Each edge of an orchard sprayer's tower has an upright pipe that feeds a row of nozzles.
- Twelve nozzles screw into round seats of 20 mm diameter, welded into the pipe in one straight line. Measured from the pipe's foot, the first is at 80 mm and the others follow every 180 mm.
- A threaded inlet fitting is welded to the foot, and the top is closed by a welded cap.
- Pressure up to 20 bar; flow up to 20 L/min. All nozzles should see nearly the same pressure, apart from their height.
- The tower leaves room for a length of 2.5 m.
- It carries crop chemicals, is flushed with water daily, and is struck by twigs.
- 120 pipes a year.

Crop chemicals inside and wet leaves outside call for stainless steel, and the seats and fittings have to be welded, so I choose 304 tube. It is sawn to 2,275 mm and drilled; nothing else is needed.

The diameter of 50 mm comes from even pressure. The bore is 44 mm, and at 20 L/min the liquid enters at only 0.2 m/s, so friction along the row hardly counts. At 20 bar the wall of 3 mm sees 2 MPa × 44 / (2 × 3) = 15 MPa. The thickness is there for welding and for branches, not for pressure.

Twelve 20 mm holes go through one side only, from 80 to 2,060 mm in steps of 180. The seats drop into them and are welded round. The pipe has no threads of its own, as 3 mm would hold too few turns.

The model, in FreeCAD:

```python
"""Spray pipe."""

import FreeCAD as App
import Part
from FreeCAD import Vector

TOWER_T = 2
PIPE_D = 50
PIPE_WALL = 3
PIPE_L = 2275
PIPE_OFF = 4
SEAT_D = 20
NOZZLES = 12
NOZZLE_FIRST = 80
NOZZLE_STEP = 180

NOZZLE_PLACES = [Vector(0, PIPE_D / 2 + PIPE_OFF + TOWER_T, NOZZLE_FIRST + k * NOZZLE_STEP) for k in range(NOZZLES)]


def drill(d, places, depth):
    """Holes from 1 mm above each place to this depth below it."""
    return [Part.makeCylinder(d / 2, depth + 1, p + Vector(0, 1, 0), Vector(0, -1, 0)) for p in places]


pipe = Part.makeCylinder(PIPE_D / 2, PIPE_L)
pipe = pipe.cut(Part.makeCylinder(PIPE_D / 2 - PIPE_WALL, PIPE_L))
pipe = pipe.cut(drill(SEAT_D, NOZZLE_PLACES, 16))

result = pipe
Part.show(result)
```
